This part ties together what is inside a robot's screen head. Origin: tilt axis; y to the rear, z up, in the head's own frame. Twelve a year.

The display's back lies at y -61, centred on z 81. It has M3 threads on 200 x 76 mm and M4 on 75 x 75 mm; the latter also hold a 92 mm square mounting plate from behind. The front rim has screw bosses at (±146, 35) and (±141, 125), facing the same plane. The back cover is held at (±112, 22) and (±104, 137).

Two 66 mm square boards, with holes on 56 mm, sit behind at x ±88, z 81; a lead must run from one to the display. A microphone strip, 170 x 16 mm with screws 120 mm apart, lies flat at y -44 with its underside at z 161. A push button enters from the side at z 97, inward to x 147.

A hand may press down on the rim with 150 N.

Display, rim, boards and mounting plate all meet in one plane, so a flat sheet between them can join everything. It is clamped between display and mounting plate by the M4 screws, so a push on the screen goes straight through it. A press on the rim arrives mainly as force in the sheet's own plane, where 1.52 mm of aluminium is stiff.

Ears reach out to the four rim bosses. Between them the edge steps back to x 130, which keeps it clear of the button.

The microphones need a horizontal seat, so the top edge is bent rearward into a shelf, 176 mm wide, with its upper face at z 161. That is the only bend. Pressed nuts hold the strip, since the sheet is too thin for threads. Pressed standoffs carry the boards and the back cover's screws.

In front of each board is a window of 40 x 40 mm; one passes the display's lead. Laser cutting makes outline, holes and windows together.

The model, in OpenSCAD:

```openscad
// Display carrier. Behind the display, with ears for the rim and a shelf for the microphones.
//
// x and z count from the tilt axis, but y from the display's back: y 0 here is y -61 in the head's frame.

$fn = 96;
eps = 0.01;

THIN_T = 1.52;
CLEAR_3 = 3.4;  // ISO 273 medium
CLEAR_4 = 4.5;
CLINCH_3 = 4.2;  // shank
STANDOFF_D = 4.2;
SIDES = [1, -1];

// The four corners of a rectangle.
function grid(dx, dy, x = 0, y = 0) =
    [for (i = SIDES, j = SIDES) [x + i * dx / 2, y + j * dy / 2]];

// An outline from its right half, given from the front or bottom on.
function both_halves(points) =
    concat(points, [for (i = [len(points) - 1 : -1 : 0]) [-points[i][0], points[i][1]]]);

BOARD_MARGIN = 5;
BEZEL_Y = -76;
BEZEL_T = 3;
SCREEN_Z = 81;
DISPLAY = [268, 156, 12];
DISPLAY_HOLES = grid(200, 76, 0, SCREEN_Z);
CARRIER_Y = BEZEL_Y + BEZEL_T + DISPLAY[2];
CARRIER_EARS = [[146, 35], [-146, 35], [141, 125], [-141, 125]];
HOOD_SCREWS = [[112, 22], [-112, 22], [104, 137], [-104, 137]];
CARRIER_TOP = 161;
CARRIER_SHELF = -34;
MIC_ARRAY_Y = -44;
MIC_HOLES = 120;
VESA = grid(75, 75, 0, SCREEN_Z);
HEAD_BOARD_X = 88;
HEAD_BOARD_SIZE = [66, 66];
BUTTON_Z = 97;

function board_holes(size, middle = [0, 0]) =
    grid(size[0] - 2 * BOARD_MARGIN, size[1] - 2 * BOARD_MARGIN, middle[0], middle[1]);

CARRIER_STANDOFFS = [for (s = SIDES) each board_holes(HEAD_BOARD_SIZE, [s * HEAD_BOARD_X, SCREEN_Z])];
MIC_SCREWS = [for (s = SIDES) [s * MIC_HOLES / 2, MIC_ARRAY_Y]];

top = CARRIER_TOP - 13;
low = CARRIER_EARS[0];
high = CARRIER_EARS[2];
edge = [
    [124, 12],
    [low[0] + 6, low[1] - 12],
    [low[0] + 6, low[1] + 20],
    [130, BUTTON_Z - 18],
    [130, BUTTON_Z + 6],
    [high[0] + 6, high[1] - 9],
    [high[0] + 6, high[1] + 7],
    [124, top]
];

// A polygon with rounded corners.
module outline(points, radius) {
    offset(r = -radius) offset(delta = radius)
        offset(r = radius) offset(delta = -radius)
            polygon(points);
}

module holes(d, points) {
    for (p = points) translate(p) circle(d = d);
}

module plate() {
    translate([0, THIN_T, 0]) rotate([90, 0, 0])
        linear_extrude(THIN_T) difference() {
            outline(both_halves(edge), 4);
            holes(CLEAR_3, concat(CARRIER_EARS, DISPLAY_HOLES));
            holes(CLEAR_4, VESA);
            holes(STANDOFF_D, concat(CARRIER_STANDOFFS, HOOD_SCREWS));
            for (s = SIDES) translate([s * HEAD_BOARD_X, SCREEN_Z])
                offset(r = 8) square(40 - 2 * 8, center = true);
        }
}

function arc(c, r, from, to, steps = 24) =
    [for (i = [0 : steps]) let (a = from + (to - from) * i / steps) c + r * [cos(a), sin(a)]];

// The shelf and its web, with a bend of one thickness inside.
module shelf() {
    bend = [2 * THIN_T, CARRIER_TOP - 2 * THIN_T];
    front = CARRIER_SHELF - CARRIER_Y;
    root = top - 1;  // runs into the plate
    rotate([90, 0, 90]) linear_extrude(2 * 88, center = true)
        polygon(concat(
            [[0, root]],
            arc(bend, 2 * THIN_T, 180, 90),
            [[front, CARRIER_TOP], [front, CARRIER_TOP - THIN_T]],
            arc(bend, THIN_T, 90, 180),
            [[THIN_T, root]]
        ));
}

union() {
    plate();
    difference() {
        shelf();
        for (p = MIC_SCREWS)
            translate([p[0], p[1] - CARRIER_Y, CARRIER_TOP - THIN_T - eps])
                cylinder(d = CLINCH_3, h = THIN_T + 2 * eps);
    }
}
```
